Heights here are from a linear module's floor, widths from its centre plane. The part closes one long side of the module and carries one edge of a steel sealing strip, 31 mm wide and 0.1 mm thick, whose underside lies at 48.7. A magnet strip 2.5 x 1.2 mm under that edge holds it down. The part stands on the base's 290 mm long ledge at 21.5, against a 2 mm high rib whose outer face is at 17.1. At each end a block reaches in 12 mm, up to 48.7, with its side at 17.1 and an M3 thread at height 33, 5 mm from the base's end. The carriage runs past inside: its body reaches 14.5 out up to height 44.5, then a neck 10.8 out, then wings from 49.6 upward. Loads are only handling and the strip's pull. Yearly need: 2,000.

The section is the same all along, so it is an extrusion in 6063-T6 with a 1.6 mm wall, sawn to 289.6 mm to leave 0.2 mm at each end.

At the top a lip 3.1 mm thick reaches in to 11.5 mm. That clears the carriage's neck by 0.7 mm and its body by 1.1 mm, and gives the strip's edge a 4 mm seat. A groove 2.7 mm wide and 1.2 mm deep sets the magnet flush with that seat. The outer edge rises to 49 mm, 0.2 mm above the strip, so the strip's edge is sheltered, and it still passes 0.6 mm under the wings.

The lip is milled away at both ends to make room for the blocks. One 3.4 mm hole at each end takes the M3 screw. Both ends are alike, so the same piece turned round serves the other side. Two shallow grooves run along the outside.

The part in OpenSCAD (millimetres):

```openscad
// Side cover.

$fn = 96;
eps = 0.01;

AXIS_Z = 33;
CLEAR = 3.4;
BASE_L = 290;
LEDGE_Z = 21.5;
WALL_IN = 17.1;
WALL_OUT = 18.7;
HEAD_Y = 19.3;
HEAD_Z = 40;
TOP_Z = 49;
TOP_R = 1.2;
FLUTE_Z = 43.3;
FLUTE_W = 2.6;
FLUTE_DEPTH = 0.6;
LINE_Z = 46.2;
LINE_W = 1.2;
LINE_DEPTH = 0.5;
LIP_Y = 11.5;
LIP_Z = 45.6;
SEAT_Y = 16;
SEAT_Z = 48.7;
MAGNET_Y = 14;
MAGNET_W = 2.5;
MAGNET_T = 1.2;
MAGNET_PLAY = 0.1;
SIDE_L = BASE_L - 0.4;
SIDE_SCREW_X = 5;
BOSS_L = 12;
LIP_NOTCH = BOSS_L + 0.3;

// Arc that rounds the square corner (u, v), from angle a0 to a1.
function rounded(u, v, r, a0, a1) =
    let (mid = (a0 + a1) / 2, n = $fn / 4)
    [for (i = [0:n])
        let (a = a0 + (a1 - a0) * i / n)
        [u + r * (cos(a) - sign(cos(mid))), v + r * (sin(a) - sign(sin(mid)))]];

SIDE_SECTION = concat(
    [
        [WALL_IN, LEDGE_Z],
        [WALL_OUT, LEDGE_Z],
        [WALL_OUT, HEAD_Z - HEAD_Y + WALL_OUT],
        [HEAD_Y, HEAD_Z],
        [HEAD_Y, FLUTE_Z - FLUTE_W / 2],
        [HEAD_Y - FLUTE_DEPTH, FLUTE_Z - FLUTE_W / 2 + FLUTE_DEPTH],
        [HEAD_Y - FLUTE_DEPTH, FLUTE_Z + FLUTE_W / 2 - FLUTE_DEPTH],
        [HEAD_Y, FLUTE_Z + FLUTE_W / 2],
        [HEAD_Y, LINE_Z - LINE_W / 2],
        [HEAD_Y - LINE_DEPTH, LINE_Z],
        [HEAD_Y, LINE_Z + LINE_W / 2]
    ],
    rounded(HEAD_Y, TOP_Z, TOP_R, 0, 90),
    [
        [SEAT_Y + TOP_Z - SEAT_Z, TOP_Z],
        [SEAT_Y, SEAT_Z],
        [MAGNET_Y + MAGNET_W / 2 + MAGNET_PLAY, SEAT_Z],
        [MAGNET_Y + MAGNET_W / 2 + MAGNET_PLAY, SEAT_Z - MAGNET_T],
        [MAGNET_Y - MAGNET_W / 2 - MAGNET_PLAY, SEAT_Z - MAGNET_T],
        [MAGNET_Y - MAGNET_W / 2 - MAGNET_PLAY, SEAT_Z]
    ],
    rounded(LIP_Y, SEAT_Z, 0.4, 90, 180),
    rounded(LIP_Y, LIP_Z, 0.4, 180, 270),
    rounded(WALL_IN, LIP_Z, 0.8, 90, 0)
);

module cover() {
    difference() {
        rotate([90, 0, 90])
            linear_extrude(SIDE_L, center = true)
                polygon(SIDE_SECTION);

        // the lip makes way for the blocks
        for (s = [-1, 1])
            translate([s * (BASE_L - LIP_NOTCH) / 2 - LIP_NOTCH / 2, 0, HEAD_Z])
                cube([LIP_NOTCH, WALL_IN, 2 * (TOP_Z - HEAD_Z)]);

        for (s = [-1, 1])
            translate([s * (BASE_L / 2 - SIDE_SCREW_X), WALL_OUT + eps, AXIS_Z])
                rotate([90, 0, 0])
                    cylinder(d = CLEAR, h = WALL_OUT - WALL_IN + 2 * eps);
    }
}

cover();
```
